- Filter cloth for one short wall of a pool cleaner's debris basket. It stops 200 micron grit and lets water pass freely.
- It is glued to the inside of a plastic wall.
- Datum: the wall's middle, and height above the pool floor.
- Four windows: two columns, each 38 mm wide, centred 22 mm either side of the middle; two rows, from 39 to 79 and from 85 to 123 mm high.
- The flat part of the wall is about 92 mm wide. The basket's floor lies at 32 mm, its rim at 160.
- Hosed out after each run, in chlorinated water.
- 40,000 a year, two per machine.

One piece over all four windows is quicker to glue than four patches, and the 6 mm bars between the windows give it extra bonding area.

The cloth is woven polyester with 180 micron openings, inside the 200 micron limit. It is about 0.5 mm thick and is cut from the roll with a rule die.

The windows together measure 82 × 84 mm. The blank is 86 × 90 mm, which leaves a glue margin of 2 mm at the sides and 3 mm above and below. The sides get less because the flat of the wall is only 92 mm wide, and the cloth must not climb into the corners. The blank's own corners are rounded to 3 mm, so there is no sharp tip to peel when the basket is hosed out.

The part in build123d (millimetres):

```python
"""Short mesh. Origin: the middle of the blank, 81 mm above the pool floor; x runs along the wall, y up it, and the face at z = 0.5 is glued to the wall."""

from build123d import *

BASKET_WINDOWS = ((4, 42, 48), (2, 38, 44))  # number, width and pitch on the long and on the short walls
WINDOW_Z, MESH_CORNER = ((39, 79), (85, 123)), 3


def mesh_size(k):
    count, width, pitch = BASKET_WINDOWS[k]
    return (pitch * (count - 1) + width + 4, WINDOW_Z[1][1] - WINDOW_Z[0][0] + 6, 0.5)


k = 1

with BuildPart() as panel:
    with BuildSketch():
        RectangleRounded(*mesh_size(k)[:2], MESH_CORNER)
    extrude(amount=mesh_size(k)[2])

result = panel.part
```
